A coupler's lock pin needs a weight on its lower end: it pulls the pin down, and a ramp in the track lifts it. All heights are above the rail top.

- Pin: 1.2 mm steel wire with a fine rolled thread, pointing down and ending at 3.2 mm. The weight must not come off.
- Above it, a steel plate has its underside at 8.5 mm and a 3.5 mm hole round the pin. The coupler's underside, at 9.7 mm, shows in that hole and must stop the lift at 2.5 mm.
- The pin is free after 1.6 mm of lift.
- Ramp: on the track's centre line, top at 3.3 mm. The coupler may stand 2 mm to either side.
- Play lets the coupler sag 0.6 mm. The weight must still clear the rail top by 0.5 mm.
- The rails are 11.2 mm either side of the centre line.
- 40,000 a year, used indoors.

A round bar lying across the track rides up a ramp from either direction. It is 11 mm long, so it still meets the ramp when the coupler stands aside, yet stays well inside the rails. Zinc gives it about 1.1 g. It is die cast, parted on its axis, and painted.

The diameter is a balance. At 4.4 mm the underside hangs at 1.4 mm, or 0.8 with the sag. A 5 mm bar would come down to 0.2 mm and could strike rails at a turnout.

A 2.5 mm collar on top, 1.4 mm high, passes through the plate's hole and meets the coupler after 2.5 mm of lift. The bar then still clears the plate by 0.2 mm.

The 1.25 mm hole is blind and 4 mm deep; the pin stands on its floor, which fixes the height. The collar's thin wall is crimped into the pin's thread.

The model, in FreeCAD:

```python
"""Weight. z = 0 is the top of the collar. The lock pin ends on the hole's floor; the thin collar is then crimped into its thread."""

import FreeCAD as App
import Part
from FreeCAD import Vector

WEIGHT_D = 4.4
WEIGHT_L = 11
WEIGHT_HOLE = 1.25
WEIGHT_GRIP = 4
COLLAR_D = 2.5
COLLAR_H = 1.4
drilled = True

weight = Part.makeCylinder(WEIGHT_D / 2, WEIGHT_L)
weight = weight.makeFillet(1, [e for e in weight.Edges if isinstance(e.Curve, Part.Circle)])
weight.Placement = App.Placement(
    Vector(-WEIGHT_L / 2, 0, -COLLAR_H - WEIGHT_D / 2),
    App.Rotation(Vector(0, 1, 0), 90),
)
collar = Part.makeCylinder(COLLAR_D / 2, 2 * COLLAR_H, Vector(0, 0, -2 * COLLAR_H))
weight = weight.fuse(collar).removeSplitter()
if drilled:
    weight = weight.cut(Part.makeCylinder(WEIGHT_HOLE / 2, WEIGHT_GRIP, Vector(0, 0, -WEIGHT_GRIP)))

result = weight
Part.show(result)
```
